Sixty control cabinets a year need a removable rear cover that carries two 120 mm fans and lets them blow about 35 l/s out, while keeping fingers off the blades. From the cover's bottom centre, the fans sit at 62 mm either side and 176 mm up, each with M4 holes on a 105 mm square and a 114 mm airway; an emergency-stop socket with a 16 mm threaded neck goes at 50 mm on the centre line; M4 threads in the cabinet wait at 11 and 246 mm up, 70 mm either side. An M5 stud welded to the cover's inside takes its earth wire, 45 mm up and 100 mm right of centre as seen from behind the cabinet. The cabinet is 260 mm wide and 256 mm high, and stands indoors.

The cover only has to be stiff enough for two light fans, so a flat sheet of 1.5 mm DC01 will do, without bends. It measures 260 × 253 mm, the full width and 3 mm short of the cabinet's height.

The fan guards are cut into the sheet, which saves two bought grilles and their fitting. Each has 13 upright slots, 4.5 mm wide at 8 mm pitch, following the round airway. A finger can't enter, and 3.5 mm bars remain between them. Both grilles together open about 11,000 mm², so 35 l/s leaves at 3.2 m/s.

The four cover screws have 5.5 mm holes for M4, which takes up the small errors of a welded cabinet. The fan holes are 4.5 mm, and the socket's neck gets 16.5 mm. One laser program cuts everything. The earth stud, which isn't drawn below, is then welded to the bare sheet, and powder coating follows with the stud's thread masked.

CAD program (CadQuery, mm):

```python
"""Cabinet back, drawn flat from its bottom centre: x runs across, y up, and z toward the outside."""

import math
import cadquery as cq

CAB_W = 260
CAB_H = 256
CAB_T = 1.5
SOCKET_Z = 50
REMOTE_AT, REMOTE_HOLE = (0, SOCKET_Z), 16.5     # the emergency-stop socket: across and up
AIR_SLOT = 4.5
AIR_PITCH = 8
HOOD_SCREW_Z = 11
END_SCREWS = (-70, 70)
BACK_H = CAB_H - 3
BACK_SCREW_Z = CAB_H - 10
FAN_WAY = 114
FANS = [(-62, 176), (62, 176)]
FAN_HOLES = [(x, y) for x in (-52.5, 52.5) for y in (-52.5, 52.5)]
FAN_SCREWS = [(y + a, z + b) for y, z in FANS for a, b in FAN_HOLES]
CLEAR = {3: 3.4, 4: 4.5, 5: 5.5, 6: 6.6, 8: 9}

piece = (
    cq.Workplane("XY")
    .box(CAB_W, BACK_H, CAB_T, centered=(True, False, False))
    .edges("|Z").fillet(2)
    .faces(">Z").workplane(origin=(0, 0, CAB_T))
    .pushPoints([(y, z) for y in END_SCREWS for z in (HOOD_SCREW_Z, BACK_SCREW_Z)])
    .hole(CLEAR[5])
    .pushPoints(FAN_SCREWS)
    .hole(CLEAR[4])
    .pushPoints([REMOTE_AT])
    .hole(REMOTE_HOLE)
)

bars = int((FAN_WAY / 2 - AIR_SLOT) / AIR_PITCH)
for y in (AIR_PITCH * k for k in range(-bars, bars + 1)):
    piece = (
        piece.pushPoints([(fan_y + y, fan_z) for fan_y, fan_z in FANS])
        .slot2D(round(math.sqrt(FAN_WAY ** 2 - 4 * y ** 2)), AIR_SLOT, 90)
        .cutThruAll()
    )

result = piece
```
